- A turntable in a vacuum lock. It holds two 150 mm wafers, 0.675 thick with a 57.5 mm flat, and lays either on a transfer blade and takes it back. Nothing may touch their fronts. 40 a year.
- Datum: the turning axis, and the plane of the blade's pads.
- Wafer centres: 90 mm from the axis, opposite each other, flats outward. A wafer comes back up to 0.5 mm off centre, which is its play in the chamber's edge ring; that ring takes one up to 2 mm off.
- Shaft head: 30 mm across, four M3 threads on a 22 mm circle. Its top is 2 mm above the pads' plane and sinks 10 mm to hand over a wafer.
- Blade: 70 mm wide, under the rear wafer, starting 46 mm from the axis. It leaves outward with the table sunk. Its beam's top is 10 mm below the pads.
- Lock walls: 183 mm from the axis at the nearest.
- Sensors below: wafer, 125 mm in front of the axis; home position, 80 right and 140 in front.
- Turns 180° at 60°/s.

With the table sunk, 10 mm lie between the wafer on the blade and the beam under it. A plate 5 mm thick passes there with 3 mm above and 2 below.

It is milled from ground 6061 plate in one set-up, so that both pockets lie level. A pocket is 152 mm across, 1 mm of play all round, and 1 mm deep, so the wafer's front lies below the rim. A pocket of 150.6 mm, with 0.3 mm of play, would be too small for a wafer that comes back: 0.5 mm off centre, it would land on the rim, 0.2 mm too far out. The wider pocket still suits the edge ring, as a wafer leaves it at most 1 mm off centre and the ring takes 2 mm.

Through each pocket runs a slot 76 mm wide, from 42 mm off the axis out through the rim. The blade has 3 mm at each side, and it must be able to leave outward, since the sunk table lies at its height. The front slot also lets the wafer sensor see.

The diameter of 344 mm leaves 11 mm to the nearest wall. Shallow marks beside each pocket show where the flat belongs, and a 6 mm hole gives the home position. The slots pass over that sensor too, so homing must take only an opening about 2° wide with at least 10° of plate on either side. There are also two 60 mm holes.

The part in build123d (millimetres):

```python
"""Carousel. z = 0 is its underside, 2 mm above the plane of the blade's pads when raised; the front is at -y."""

from math import cos, radians, sin, sqrt
from build123d import *

CUT = Mode.SUBTRACT
HERE = (Location(),)
WAY = {"+x": (1, 0, 0), "-x": (-1, 0, 0), "+y": (0, 1, 0), "-y": (0, -1, 0), "+z": (0, 0, 1), "-z": (0, 0, -1)}
ACROSS = {"+x": "+y", "-x": "-y", "+y": "-x", "-y": "+x", "+z": "+x", "-z": "+x"}
SIDES = (-1, 1)


def point(along, spot, level):
    u, v = spot
    return {"x": (level, u, v), "y": (u, level, v), "z": (u, v, level)}[along[-1]]


def facing(at, way, turn=0):
    """A frame whose z looks along way; its y is up where way is level."""
    return Location(Plane(at, WAY[ACROSS[way]], WAY[way])) * Rot(0, 0, turn)


def grid(us, vs):
    return [(u, v) for u in us for v in vs]


def corners(u, v, about=(0, 0)):
    return grid((about[0] - u, about[0] + u), (about[1] - v, about[1] + v))


def polar(r, angle):
    return r * cos(radians(angle)), r * sin(radians(angle))


def circle(r, n, start=0):
    return [polar(r, start + 360 * k / n) for k in range(n)]


def middle(pair):
    return (pair[0] + pair[1]) / 2


def extent(pair):
    return pair[1] - pair[0]


class Screws:
    """Like screws that go in along way; their heads bear at level, and they pass grip before the thread takes them."""

    def __init__(self, kind, d, length, grip, way, level, spots, sink=0, frames=HERE, stuff="Stainless"):
        self.kind, self.d, self.length, self.grip, self.way = kind, d, length, grip, way
        self.level, self.spots, self.sink, self.frames, self.stuff = level, spots, sink, frames, stuff

    @property
    def name(self):
        return f"{self.stuff} {HEADS[self.kind]} screw M{self.d}x{self.length}"

    def seats(self, frames=None):
        back = {"+": "-", "-": "+"}[self.way[0]] + self.way[1]
        return [frame * facing(point(self.way, spot, self.level), back) for frame in frames or self.frames for spot in self.spots]


CAP, BUTTON, HEX = "ISO4762", "ISO7380", "ISO4017"
HEADS = {CAP: "cap", BUTTON: "button", HEX: "hexagon"}
CLEARANCE = {3: 3.4, 4: 4.5, 5: 5.5, 6: 6.6, 8: 9, 10: 11, 12: 13.5}
CAP_HEAD = {3: (5.5, 2.5), 4: (7, 3), 5: (8.5, 4), 6: (10, 5), 8: (13, 6), 10: (16, 8), 12: (18, 10)}  # across, key
WAFER_D = 150
WAFER_FLAT = 57.5
FLAT_AT = sqrt(WAFER_D**2 - WAFER_FLAT**2) / 2
TRANSFER_Z = 1060  # the wafer's underside on the blade
STAND_H = 943
BLADE_TOP = TRANSFER_Z - STAND_H
CAROUSEL_HOME_AT = (80, -140)
CAROUSEL_D = 344
CAROUSEL_T = 5
STATION_R = 90
MARK_DEPTH = 0.3
CAROUSEL_POCKET = WAFER_D + 2  # a wafer comes back up to 0.5 off centre
CAROUSEL_Z = BLADE_TOP + 2
CAROUSEL_SCREW = Screws(CAP, 3, 12, CAROUSEL_T, "-z", CAROUSEL_Z + CAROUSEL_T, circle(11, 4, 45))


def span(size):
    return sorted(size) if isinstance(size, (tuple, list)) else (-size, size)


def about(centre, half):
    return centre - half, centre + half


def across(along, reach):
    return Plane(point(along, (0, 0), span(reach)[0]), WAY["+y" if along == "x" else "+x"], WAY["-y" if along == "y" else "+" + along])


def pull(sketch, along, reach, mode):
    extrude(sketch, extent(span(reach)), dir=WAY["+" + along], mode=mode)


def block(x, y, z, r=0, along="z", mode=Mode.ADD):
    """An extruded rectangle, with corners of r."""
    u, v, reach = {"x": (y, z, x), "y": (x, z, y), "z": (x, y, z)}[along]
    pads(along, [(middle(span(u)), middle(span(v)))], (extent(span(u)) / 2, extent(span(v)) / 2), reach, r, mode)


def pads(along, spots, half, reach, r=0, mode=Mode.ADD):
    with BuildSketch(across(along, reach)) as outline:
        with Locations(*spots):
            RectangleRounded(2 * half[0], 2 * half[1], r) if r else Rectangle(2 * half[0], 2 * half[1])
    pull(outline.sketch, along, reach, mode)


def rods(along, spots, d, reach, mode=Mode.ADD):
    with BuildSketch(across(along, reach)) as outline:
        with Locations(*spots):
            Circle(d / 2)
    pull(outline.sketch, along, reach, mode)


def holes(along, spots, d, reach):
    rods(along, spots, d, reach, CUT)


def disc(d, z, mode=Mode.ADD):
    rods("z", [(0, 0)], d, z, mode)


def drilled(frames, d, z):
    with Locations(*[frame * Pos(0, 0, middle(z)) for frame in frames]):
        Cylinder(d / 2, extent(z), mode=CUT)


def clear(screws, frames=None):
    """Clearance holes, and counterbores where the heads are sunk."""
    drilled(screws.seats(frames), CLEARANCE[screws.d], (-screws.grip - 0.1, 0.1))
    if screws.sink:
        drilled(screws.seats(frames), CAP_HEAD[screws.d][0] + 1, (0, screws.sink))


with BuildPart() as carousel:
    disc(CAROUSEL_D, (0, CAROUSEL_T))
    holes("z", grid([0], span(STATION_R)), CAROUSEL_POCKET, (CAROUSEL_T - 1, CAROUSEL_T))  # wafer pockets, SEMI 150 mm
    for side in SIDES:  # the blade passes through these
        block(38, (side * 42, side * CAROUSEL_D), CAROUSEL_T, 6, mode=CUT)
    holes("z", grid((-120, 120), [0]), 60, CAROUSEL_T)
    pads("z", corners(50, STATION_R + FLAT_AT), (8, 0.6), about(CAROUSEL_T, MARK_DEPTH), 0.55, CUT)  # the wafer's flat is lined up with these marks
    holes("z", [CAROUSEL_HOME_AT], 6, CAROUSEL_T)  # the home sensor looks through here
    clear(CAROUSEL_SCREW, [Pos(0, 0, -CAROUSEL_Z)])

result = carousel.part
```
